The torch of a welding robot turns in one crossed-roller bearing, 60 x 76 x 8, and must have no play. The bearing's outer ring lies in an aluminium retainer against a lip. Your part holds it there from above.

Heights start at the outer ring's top face. The retainer's rim stands around the bearing, from 76 to 88.9 mm diameter, and ends at −0.2. It has eight M3 threads, 7 deep, on an 82.5 circle from 22.5°. The whole unit slides into an 89 mm bore. A gear hub of 65 mm diameter turns inside, and the gear itself turns overhead at +12. The bearing's inner ring turns too and must not be touched; it reaches 65.1 mm diameter.

The tool puts 29 N along the axis; tool and gear together tilt the bearing with up to about 11 N m. It runs in grease. Quantity: 400 a year.

Even pressure matters more here than strength: 11 N m of tilt adds only 4 × 11 / (8 × 0.0825) = 67 N to the worst screw. A flat ring on all eight screws spreads the clamping force round the bearing.

Because the retainer's rim ends 0.2 mm low, the ring rests on the bearing alone and squeezes it against the lip. Its bore is 71 mm, so it overlaps the outer ring by 2.5 mm, clears the turning inner ring and leaves 3 mm round the gear's hub. The outside, 88.6 mm, slips into the 89 mm bore.

I make it 3 mm thick in C45, since the screws pull 3.25 mm outside the bearing's edge and a softer ring would bend more. Even this one dishes. At the usual 1.2 N m each screw pulls about 2 kN, and 8 × 2,000 × 3.25 / 2π = 8,280 N mm twists the section by 12 × 8,280 / (210,000 × 3³ × ln(88.6 / 71)) = 0.079 rad. The outside would sink 0.5 mm and land on the retainer's rim. So tighten the screws crosswise to only 0.3 N m, with thread locker: each then pulls 500 N, seven times the tilt's 67 N, and the ring sinks about 0.12 mm and stays clear of the rim. With M3 heads on top it reaches 6 mm, half of the height below the gear. It is turned from tube, drilled with 3.4 mm holes and blackened.

The model, in build123d:

```python
"""T clamp ring."""

import functools
import math
from typing import NamedTuple
from build123d import *

class Seat(NamedTuple):
    """A milled face or bore, cut from one side down to a level. Points are the two coordinates across that side."""
    name: str
    side: str
    at: tuple
    size: object  # a diameter, or the circles of an outline
    level: float
    top: float
    kind: str = "plain"  # "fit": bored, with a lead-in; "through": no floor; "fit through"; "free": open to a face mill


class Holes(NamedTuple):
    """A pattern of holes from one side. A tapped one is drawn at the thread's diameter, as deep as the thread."""
    name: str
    side: str
    points: list
    d: float
    mouth: float
    depth: float
    kind: str = "through"  # "tap", "tap through", "ream", "ream through", "blind", or "spot" for a flat-bottomed seat
    pitch: float = 0
    frame: Location = Location()  # of a slanted face


def polar(radius, angles, centre=(0, 0)):
    return [(centre[0] + radius * math.cos(math.radians(a)), centre[1] + radius * math.sin(math.radians(a))) for a in angles]


def spaced(count, first=0):
    return [first + 360 * k / count for k in range(count)]


def across(axis, level):
    """The sketch plane across an axis, with the two other coordinates in their order."""
    return {"X": Plane.YZ.offset(level), "Y": Plane.XZ.offset(-level), "Z": Plane.XY.offset(level)}[axis]


def way_of(side):
    return Vector([(side[1] == axis) * (1 if side[0] == "+" else -1) for axis in "XYZ"])


def spot(side, point, level):
    """The place at a point of a face, with its z pointing out of that side."""
    plane = across(side[1], level)
    return Location(Plane(plane.from_local_coords(point), x_dir=plane.x_dir, z_dir=way_of(side)))


def mouths(holes):
    return [holes.frame * spot(holes.side, point, holes.mouth) for point in holes.points]


LEAD_IN = 0.5
PITCH = {3: 0.5, 4: 0.7, 5: 0.8, 6: 1, 8: 1.25, 10: 1.5, 12: 1.75, 16: 2}
CLEAR = {3: 3.4, 4: 4.5, 5: 5.5, 6: 6.6, 8: 9, 10: 11, 16: 18}
T_GEAR_ROOM = 89
T_BEARING = (60, 76, 8)


def tangents(circles, inset=0):
    """For each circle of an outline: its centre, its radius, and the outward directions in which the outline meets and leaves it."""
    ways = []
    for a, b in zip(circles, [*circles[1:], circles[0]]):
        ways.append(math.atan2(b[1] - a[1], b[0] - a[0]) - math.acos((a[2] - b[2]) / math.dist(a[:2], b[:2])))
    return [(Vector(u, v), r - inset, ways[k - 1], ways[k]) for k, (u, v, r) in enumerate(circles)]


def outline(circles, inset=0):
    """The face inside a band that is laid counter-clockwise round the circles (u, v, radius); a negative radius is a hollow corner."""
    spots = []
    for centre, r, enter, leave in tangents(circles, inset):
        sweep = (leave - enter) % math.tau if r > 0 else -((enter - leave) % math.tau)
        spots.append([centre + Vector(math.cos(a), math.sin(a)) * r for a in (enter, enter + sweep / 2, leave)])
    edges = []
    for (a, b, c), following in zip(spots, [*spots[1:], spots[0]]):
        if (c - a).length > 1e-4:
            edges.append(Edge.make_three_point_arc(a, b, c))
        edges.append(Edge.make_line(c, following[0]))
    return Face(Wire(edges))


def slab(axis, shape, a, b, edge=0, inset=0):
    """An outline, or one circle (u, v, radius), extruded along an axis from a to b, with both rims rounded."""
    face = outline(shape, inset) if isinstance(shape, list) else Face(Wire.make_circle(shape[2] - inset, Plane((shape[0], shape[1], 0))))
    with BuildPart() as part:
        extrude(across(axis, min(a, b)) * face, abs(b - a), dir=way_of("+" + axis))
        if edge:
            ends = part.faces().sort_by(getattr(Axis, axis))
            fillet(ends[0].edges() + ends[-1].edges(), edge)
    return part.part


def corners(profile):
    """The points (r, z) of a turned profile; a third number breaks that corner by a chamfer."""
    points = []
    for before, here, after in zip([profile[-1], *profile[:-1]], profile, [*profile[1:], profile[0]]):
        if len(here) == 2:
            points.append(here)
            continue
        for other in (before, after):
            share = here[2] / math.dist(here[:2], other[:2])
            points.append((here[0] + (other[0] - here[0]) * share, here[1] + (other[1] - here[1]) * share))
    return points


def section(profile):
    """The half section of a round piece about z."""
    return Face(Wire.make_polygon([(r, 0, z) for r, z in corners(profile)]))


def ring(bore, outside, z0, z1, edge=0):
    rim = (edge,) if edge else ()
    return [(bore / 2, z0, *rim), (outside / 2, z0, *rim), (outside / 2, z1, *rim), (bore / 2, z1, *rim)]


def pitch_of(holes):
    return holes.pitch or PITCH[holes.d]


def tap_drill(holes):
    return round(holes.d - pitch_of(holes) + 0.01, 1)


@functools.cache
def bit(*profile):
    return Solid.revolve(section(list(profile)), 360, Axis.Z)


def cutters(cuts):
    """The room that each seat and hole takes."""
    solids = []
    for cut in cuts:
        if isinstance(cut, Seat):
            depth, over = abs(cut.top - cut.level), 1
            if isinstance(cut.size, list):
                solids.append(slab(cut.side[1], cut.size, cut.level, cut.top + math.copysign(over, cut.top - cut.level)))
                continue
            r = cut.size / 2
            mouth = [(r, depth - LEAD_IN), (r + LEAD_IN, depth), (0, depth)] if "fit" in cut.kind else [(r, depth), (0, depth)]
            solids.append(bit((0, 0), (r, 0), *mouth).moved(spot(cut.side, cut.at, cut.level)))
            continue
        r, depth = cut.d / 2, cut.depth
        if cut.kind in ("tap", "ream"):
            core, run_out = (tap_drill(cut) / 2, 2 * pitch_of(cut)) if cut.kind == "tap" else (round(r - 0.1, 1), 1)
            shape = bit((0, 0), (r, 0), (r, -depth), (core, -depth), (core, -depth - run_out), (0, -depth - run_out - core * math.tan(math.radians(20))))
        else:
            past, point = 0 if cut.kind == "spot" else 1, 0.6 * r * (cut.kind == "blind")
            shape = bit((0, 0), (r, 0), (r, -depth - past), (0, -depth - past - point))
        solids += [shape.moved(place) for place in mouths(cut)]
    return solids


BEARING_LIP_R = 35.5
T_RING_THICK = 3
T_RING, T_RING_POINTS = ring(2 * BEARING_LIP_R, T_GEAR_ROOM - 0.4, 0, T_RING_THICK, 0.2), polar((T_BEARING[1] + T_GEAR_ROOM) / 4, spaced(8, 22.5))
T_RING_CUTS = [Holes("screws", "+Z", T_RING_POINTS, CLEAR[3], T_RING_THICK, T_RING_THICK)]
profile = T_RING
cuts = T_RING_CUTS

with BuildPart() as part:
    revolve(section(profile), Axis.Z)
    if cuts:
        add(cutters(cuts), mode=Mode.SUBTRACT)

result = part.part
```
